- Holds the left rear corner of a tug's plastic top cover, which comes off for every battery change.
- Datum: floor below the drive axle, centre line; x rearward, y to the right, z up.
- Fixes to the inside of the left side wall, a flat face at y = −199 between x = 303 and 386, where the wall's bends begin, with its top at z = 310. The wall has clearance holes for M4 at x = 378, z = 263 and 293.
- The cover's underside rests at z = 329; its M6 screw comes from above at x = 344, y = −177.
- A charge socket sits on the same wall and fills x = 311 to 353, z = 258 to 298, with wires behind it.
- Allow 100 N down from a hand leaning on that corner.
- 500 a year, dry indoor use.

The cover's screw sits above the charge socket, while the wall's holes lie behind it. The bracket is therefore an L: a narrow leg down the wall at x = 368 to 386, and a wider head above z = 307 that reaches forward over the socket to x = 334. The leg clears the socket by 15 mm and the head by 9 mm.

It is 4 mm S235, laser-cut with one bend, and zinc plated. The leg's two holes are tapped M4, so the screws go in from outside the wall. The cover's screw is used often, so its hole takes a self-clinching M6 steel nut. That 8.7 mm hole starts almost 10 mm from the bend, and so stays round.

With 100 N on the seat, bending both ways adds up to about 70 MPa at the upper screw hole of the 18 mm leg.

The model, in FreeCAD:

```python
"""Left rear bracket."""

import FreeCAD as App
import Part
from FreeCAD import Vector

FLOOR_T = 4
SHEET = 3
BEND_R = {6: 8, 5: 5, 4: 4, 3: 3, 2: 2}  # inside radius for each thickness
CLINCH_HOLE = 8.7
WALL = [(70, 157), (302, 202), (389, 202), (426, 155)]  # outside of a side wall in plan
WALL_TOP = 310
REAR_BRACKET_X, BRACKET_ROWS = 378, (263, 293)
COVER_T = 3
SEAT_Z = 332
COVER_SPOTS = [(129, 145.2), (344, 177)]

side = -1


def edge_at(shape, point):
    return min(shape.Edges, key=lambda e: e.CenterOfMass.distanceToPoint(point))


top, inside, (x, y) = SEAT_Z - COVER_T, WALL[1][1] - SHEET, COVER_SPOTS[1]
start, end = x - 10, REAR_BRACKET_X + 8
outer = Vector(start, side * inside, top)
inner = Vector(start, side * (inside - FLOOR_T), top - FLOOR_T)
middle = Vector((end - start) / 2, 0, 0)

profile = Part.makePolygon([
    Vector(start, side * inside, BRACKET_ROWS[0] - 10),
    outer,
    Vector(start, side * (y - 10), top),
    Vector(start, side * (y - 10), top - FLOOR_T),
    inner,
    Vector(start, side * (inside - FLOOR_T), BRACKET_ROWS[0] - 10),
    Vector(start, side * inside, BRACKET_ROWS[0] - 10),
])
bracket = Part.Face(profile).extrude(Vector(end - start, 0, 0))
bracket = bracket.makeFillet(BEND_R[FLOOR_T] + FLOOR_T, [edge_at(bracket, outer + middle)])
bracket = bracket.makeFillet(BEND_R[FLOOR_T], [edge_at(bracket, inner + middle)])

# clears the charge socket
socket = Part.makeBox(REAR_BRACKET_X - 10, 600, WALL_TOP - 3, Vector(0, -300, 0))
socket = socket.makeFillet(3, [edge_at(socket, Vector(REAR_BRACKET_X - 10, 0, WALL_TOP - 3))])

bracket_screws = [
    Part.makeCylinder(4 / 2, 12, Vector(REAR_BRACKET_X, side * WALL[1][1], z), Vector(0, 1, 0))
    for z in BRACKET_ROWS
]

cover_screw = Part.makeCylinder(
    CLINCH_HOLE / 2, 12, Vector(x, side * y, SEAT_Z), Vector(0, 0, -1)
)

result = bracket.cut([socket, *bracket_screws, cover_screw])
Part.show(result)
```
